- Makes a sealing face where a hollow bolt passes through a spray tube and feeds it with solvent.
- Tube: 16 mm square stainless, 2 mm wall, 2 mm outside corner radius, with a 10.5 mm hole through two opposite faces. One of these pieces is fixed permanently on each face.
- Bolt: 10 mm shank. Its outlet is 14 mm below the head and must lie on the tube's centre line.
- Seal: flat copper ring, 10 x 14 x 1 mm, on this piece's outer face. The bolt head presses on it on one side of the tube, the feed block on the other.
- Tightening squeezes the joint with 6 kN; the solvent is at up to 7 bar.
- 4,000 a year.

The copper ring is 14 mm wide and the tube's flat only 12, so the ring can't seal on the tube itself. The thin wall round the hole would also dish under 6 kN. A welded collar solves both.

It is a plain ring of 304 stainless, which welds to the tube. The length follows from the bolt: 14 mm to the outlet, less 8 mm of half tube and 1 mm of copper, leaves 5 mm. The 16 mm outside diameter spans the full tube, so its rim reaches over both side walls. It doesn't touch them: the tube's flat ends at their inner faces, and the rounded corners fall away to 0.7 mm below the edge of the ring's flat end. The weld must fill that gap, to lead the squeeze into the walls, and run all the way round, to keep the solvent in. The bore is 10.5 mm, in line with the tube's hole.

The ring bears on about 67 mm², so the face sees 90 MPa. Both ends have a 0.5 mm chamfer. It is turned and drilled from bar, parted off and faced, because the seal needs a flat, smooth end.

CAD program (OpenSCAD, mm):

```openscad
// Banjo seat.

$fn = 96;

boss_d = 16;  // welded seats take the hollow bolts' squeeze into the tube's side walls
seat_l = 5;
port_hole = 10.5;
chamfer = 0.5;
eps = 0.01;

module boss() {
    r = boss_d / 2;
    rotate_extrude()
        polygon([
            [0, 0],
            [r - chamfer, 0],
            [r, chamfer],
            [r, seat_l - chamfer],
            [r - chamfer, seat_l],
            [0, seat_l]
        ]);
}

difference() {
    boss();
    translate([0, 0, -eps])
        cylinder(d = port_hole, h = seat_l + 2 * eps);
}
```
